The exhaust has two places that must come apart for service: at the engine's manifold and behind the muffler. The same flange serves both, two a year in all.

Datum is the pipe's axis. The pipe is stainless, 44.45 mm outside with a 1.6 mm wall, and is welded into the flange with its end at the sealing face. The mating faces have two M8 threads, 42 mm either side of the axis, 12.7 mm deep or more. Square to the line of the bolts, the manifold's face is 60 mm wide and the muffler's 68 mm, both centred on the axis. A copper gasket 1.2 mm thick lies between. M8 x 16 hexagon bolts go in from the pipe's side and need room for a socket.

The joint sees red heat, engine shake and splashed water. Gas must not leak toward the driver.

Two bolts pull on a thin gasket, so the flange must be stiff between them and still take a weld to thin pipe. I cut it by laser from 4.76 mm stainless 304, the same family as the pipe, so the two weld well and neither rusts.

The bore is 44.75 mm, 0.3 mm over the pipe, for a close weld gap. The outline is drawn taut round the bolts and the pipe: 110 mm long and 68 mm wide at the middle. That leaves 11.6 mm of sealing land beside the bore at the muffler, and 15 mm between bore and bolt holes. The manifold's face is narrower: there the flange stands 4 mm past it on each side, and the land is 7.6 mm.

The holes are 9 mm, 84 mm apart. From a bolt's centre to the pipe is 19.8 mm; half a hexagon head takes 7.5 mm, and the rest is for weld and socket. An M8 x 16 bolt passes 6 mm of flange and gasket and has 10 mm of thread left.

CAD program (FreeCAD, mm):

```python
"""Exhaust flange."""

import math
import FreeCAD as App
import Part
from FreeCAD import Vector

T5 = 4.76
CLEAR = {3: 3.4, 4: 4.5, 5: 6, 6: 7, 8: 9, 10: 11, 12: 13, 16: 16.5, 20: 20.5}
PIPE_TUBE_D = 44.45
SIDES = (-1, 1)
PIPE_HOLES = 84


def polar(r, degrees):
    return r * math.cos(math.radians(degrees)), r * math.sin(math.radians(degrees))


def hull(*circles):
    """A face drawn taut round circles (x, y, r), given anticlockwise."""
    pairs = list(zip(circles, circles[1:] + circles[:1]))
    normals = [math.degrees(math.atan2(b[1] - a[1], b[0] - a[0]) - math.acos((a[2] - b[2]) / math.dist(a[:2], b[:2]))) for a, b in pairs]
    on = lambda c, angle: Vector(c[0], c[1], 0) + Vector(*polar(c[2], angle))
    edges = []
    for (a, b), before, after in zip(pairs, normals[-1:] + normals, normals):
        if a[2]:
            edges.append(Part.Arc(on(a, before), on(a, before + (after - before) % 360 / 2), on(a, after)).toShape())
        edges.append(Part.LineSegment(on(a, after), on(b, after)).toShape())
    return Part.Face(Part.Wire(edges))


def holes(d, places):
    """Cutters for round holes through the flange."""
    return [Part.makeCylinder(d / 2, thickness, Vector(x, y, -thickness)) for x, y in places]


bore = PIPE_TUBE_D + 0.3
thickness = T5
bolt = CLEAR[8]

flange = hull((PIPE_HOLES / 2, 0, 13), (0, 12, 22), (-PIPE_HOLES / 2, 0, 13), (0, -12, 22)).extrude(Vector(0, 0, -thickness))
flange = flange.cut(holes(bore, [(0, 0)]) + holes(bolt, [(s * PIPE_HOLES / 2, 0) for s in SIDES]))

result = flange
Part.show(result)
```
